A flat-bottomed electrical plug sits on top of a round motor tube. Design the part that seals between them to IP44 against splashes and protects four leads where they pass through the tube wall.

Heights are from the tube's crown; the tube is 83 mm across.
- **Plug:** 29.5 mm square. Four screws pull it down until its underside is 1.5 mm above the crown.
- **Spacer sleeves:** 4.5 mm across, round the screws, at the corners of an 18 mm square. They set that height.
- **Lead hole in the tube:** 19 mm square, turned 45°, with 4.8 mm corner radii. Inner lands beside it reach 6 mm below the crown.
- **Tube wall at the lead hole:** a groove 8 mm wide runs inside along the crown line, and there the wall ends 1.8 mm below the crown. Between the groove and the lands it ends 2.7 to 3 mm below.
- **Under the crown line:** a sleeved tie screw, 5 mm across, starts 2.5 mm down, and a shield lug just over 2 mm down, from 9.8 mm behind the plug's centre.
- **Tube end:** 15.3 mm behind the plug's centre.

Air is 0 to 40 °C and the motor runs warm. We build 5,000 a year.

A flat plug on a round tube leaves a gap that grows from the crown to the sides, so the seal has to fill a curved wedge. I mould it in NBR, with a flat top and an underside curved to the 83 mm tube.

Free, it stands 2 mm above the crown. The sleeves stop the plug at 1.5 mm, so the rubber is squeezed by 0.5 / 2 = 25% there and by about 11% under the plug's side edges, where it is some 4.7 mm thick. The holes for the sleeves are 4.9 mm, so the rubber does not hold the sleeves off their seats.

The outline is 30.5 mm square, 0.5 mm past the plug all round, and just fits ahead of the tube's end.

A 1 mm thick grommet in the same piece lines the lead hole and leaves 17 mm square for the leads. It reaches 6.5 mm down, past the lands' edges. An 8 mm wide notch ends it at 2 mm along the crown line, clear of the tie screw and lug. The notch is just as wide as the tube's groove: at 10 mm it would be 1 mm wider on each side, and there it would leave up to 0.8 mm of the wall's cut edge bare, where a lead can rub. At 8 mm it clears the tie screw's sleeve by 1.5 mm a side, and the grommet's long sides end 0.4 mm ahead of the lug.

The model, in CadQuery:

```python
"""Saddle. Drawn free: the plug squeezes it by 11 to 25%, as far as the sleeves let it."""

import cadquery as cq

MOTOR_D = 83
TUBE_BORE = 79
PLUG_R = 4.5
SADDLE_W, SADDLE_T, SQUEEZE = 30.5, 1.5, 0.5
PLUG_SCREWS = 18
SLEEVE_D = 4.5
LEAD_HOLE, LEAD_CORNER, GROMMET_T, GROMMET_L = 19, 4.8, 1, 6.5
AXIS_Z = MOTOR_D / 2


def rounded_square(side, corner, z, depth):
    return (
        cq.Workplane("XY", origin=(0, 0, z))
        .rect(side, side)
        .extrude(-depth)
        .edges("|Z")
        .fillet(corner)
    )


top, inside = SADDLE_T + SQUEEZE, LEAD_HOLE - 2 * GROMMET_T

sleeves = (
    cq.Workplane("XY", origin=(0, 0, top))
    .rarray(PLUG_SCREWS, PLUG_SCREWS, 2, 2)
    .circle(SLEEVE_D / 2 + 0.2)
    .extrude(-6)
)
motor = (
    cq.Workplane("YZ", origin=(0, 0, -AXIS_Z))
    .circle(MOTOR_D / 2)
    .extrude(SADDLE_W, both=True)
)
saddle = rounded_square(SADDLE_W, PLUG_R + 0.5, top, 6).cut(sleeves).cut(motor)

# a grommet for the leads, notched as wide as the tube's groove for the tie screw and its lug
grommet = rounded_square(LEAD_HOLE, LEAD_CORNER, 1, 1 + GROMMET_L).rotate((0, 0, 0), (0, 0, 1), 45)
notch = (
    cq.Workplane("XY", origin=(0, 0, (TUBE_BORE - MOTOR_D) / 2 - GROMMET_L))
    .box(SADDLE_W, 8, GROMMET_L, centered=(True, True, False))
)
leads = rounded_square(inside, LEAD_CORNER - GROMMET_T, top, 10).rotate((0, 0, 0), (0, 0, 1), 45)

result = saddle.union(grommet).cut(notch).cut(leads)
```
